Two of these, 1,600 a year, spread warm air at up to 40 °C under a sample plate that moves above them. Take the middle of its place on the deck as datum: air comes up through a slot at x 30 to 44, y −31 to 9 in one place, and at x −30 to 30, y −23 to 1 in the other, where a 2 mm probe also stands 18 mm high at (0, 29). The deck has M3 threads at (−53, −24) and (53, 24). The plate's carrier passes 30 mm above the deck, a carriage runs past at y 42.5, and the nearest neighbours stand at x −59 and 58; the chamber is dark, and stray reflections spoil the readings.

The air arrives off-centre and fast, so it needs a box to spread in before it meets the plate. I fold that box from 1 mm 5052 sheet, laser-cut flat and black anodised against reflections. The load is only its own weight.

It is 94 × 82 mm and 26 mm high, which covers both air slots and the probe and leaves 4 mm under the carrier. Two feet, 10 mm long, bring the length to 114 mm, 1 mm short of the nearest neighbours. One screw in each foot, set diagonally, holds it.

The top has three rows of six holes at 15 mm pitch: 5 mm in the middle row, 3.5 mm in the outer ones. That is about 230 mm² in all, half of it in the middle row. Whether this split warms the wells evenly must be measured; changing it means only a new cutting file. With walls only as wide as their top bends, the folded corners would stay open by about 2 mm: four gaps 24 mm high make about 200 mm², nearly as much as all the holes, so almost half the air would bypass them. Below the top bends I therefore widen the end walls from 77 to 79.4 mm and the side walls from 89 to 91.4 mm. That narrows the gaps to about 0.4 mm, or 40 mm², without welding. The small openings left at the ends of the bends add about 10 mm², so the leak is about 50 mm², a little under a fifth of all the open area.

The model, in OpenSCAD:

```openscad
// Baffle.

$fn = 96;

BAFFLE = [94, 82, 26];
BAFFLE_SCREWS = [for (s = [-1, 1]) [s * (BAFFLE[0] / 2 + 6), s * 24]];
eps = 0.01;

function unit(v) = v / norm(v);
function left(v) = [-v[1], v[0]];
function reversed(points) = [for (i = [len(points) - 1 : -1 : 0]) points[i]];

// Points along a line with square corners bent to radius r, moved to its left by side.
function bent(line, r, side) =
    let (
        n = len(line),
        dirs = [for (i = [0 : n - 2]) unit(line[i + 1] - line[i])],
        steps = ceil($fn / 4)
    )
    concat(
        [line[0] + side * left(dirs[0])],
        [for (i = [1 : n - 2])
            let (
                u = dirs[i - 1],
                v = dirs[i],
                turn = sign(u[0] * v[1] - u[1] * v[0]),
                middle = line[i] + r * (v - u)
            )
            for (k = [0 : steps])
                let (a = 90 * k / steps)
                middle + (r - turn * side) * (u * sin(a) - v * cos(a))],
        [line[n - 1] + side * left(dirs[n - 2])]
    );

// Sheet of thickness t bent along its middle line, with inner radius t.
module strip(line, t, width) {
    r = t + t / 2;
    linear_extrude(width, center = true)
        polygon(concat(bent(line, r, t / 2), reversed(bent(line, r, -t / 2))));
}

module holes(places, d, zs) {
    for (p = places)
        translate([p[0], p[1], zs[0] - eps])
            cylinder(d = d, h = zs[1] - zs[0] + 2 * eps);
}

// A 1 mm sheet box, open toward z = 0, with a foot at each end.
module tray(size) {
    x = size[0] / 2 - 0.5;
    y = size[1] / 2 - 0.5;
    top = size[2] - 0.5;
    high = top - 1.5;  // below the top bends the walls widen, to close the corners
    rotate([90, 0, 0]) {
        strip([[-x - 10.5, 0.5], [-x, 0.5], [-x, top], [x, top], [x, 0.5], [x + 10.5, 0.5]], 1, size[1] - 5);
        strip([[-x - 10.5, 0.5], [-x, 0.5], [-x, high]], 1, size[1] - 2.6);
        strip([[x, high], [x, 0.5], [x + 10.5, 0.5]], 1, size[1] - 2.6);
    }
    rotate([90, 0, 90])
        strip([[-y, 0], [-y, top], [y, top], [y, 0]], 1, size[0] - 5);
    for (s = [-1, 1])
        translate([1.3 - size[0] / 2, s * y - 0.5, 0])
            cube([size[0] - 2.6, 1, high]);
}

module baffle() {
    difference() {
        tray(BAFFLE);
        holes(BAFFLE_SCREWS, 3.4, [0, 1]);
        for (row = [[-24, 3.5], [0, 5], [24, 3.5]])  // more air goes to the middle wells
            holes([for (k = [0 : 5]) [15 * (k - 2.5), row[0]]], row[1], [1, BAFFLE[2]]);
    }
}

baffle();
```
